A floating sun gear turns at up to 400 rpm in front of a fixed spindle. Something must keep the two from rubbing. Datum: the end face of the spindle, positive towards the gear.

- Spindle: a recess 30.6 mm across and 2.5 mm deep, with a 20 mm bore through its floor.
- Gear: hardened, ground end face, bore 19 mm, tooth roots on 31 mm. The face normally stands at 1.1 mm and can drift out to 1.7 mm.
- A shaft with an 18 mm spline is pushed through at assembly.
- The part lies loose. It must never climb out of the recess, wherever the gear drifts.
- Spur gears, so only light, occasional thrust, in splash oil.
- Yearly need: 600.

Thickness is the one size that matters. With the gear fully out, 2.5 + 1.7 = 4.2 mm lies between the recess floor and the gear. A ring 3 mm thick can then lift by 1.2 mm and still sits 1.3 mm deep. At 2 mm it could lift by 2.2 mm and hold by only 0.3 mm, which tolerances might use up.

At rest it stands 0.5 mm out of the recess, so the gear meets bronze before iron.

The outside is 30 mm, with 0.3 mm of room all round, so the ring is free to creep and wear evenly. It stays inside the gear's tooth roots, where the end face is unbroken. The 20 mm bore matches the spindle's and lets the 18 mm spline through.

Phosphor bronze runs well against a hardened face with little oil. The ring is flat and plain, so it is laser-cut from 3 mm sheet and tumbled to take off the edges; no turning is needed.

CAD program (OpenSCAD, mm):

```openscad
// Sun thrust ring. z = 0 is the face on the recess floor, 2.5 mm behind the spindle's end face; +z points to the gear.

$fn = 96;

SUN_RING_T = 3;
SUN_RING = [20, 30];

eps = 0.01;

module ring(bore, outside, width) {
    difference() {
        cylinder(d = outside, h = width);
        translate([0, 0, -eps])
            cylinder(d = bore, h = width + 2 * eps);
    }
}

ring(SUN_RING[0], SUN_RING[1], SUN_RING_T);
```
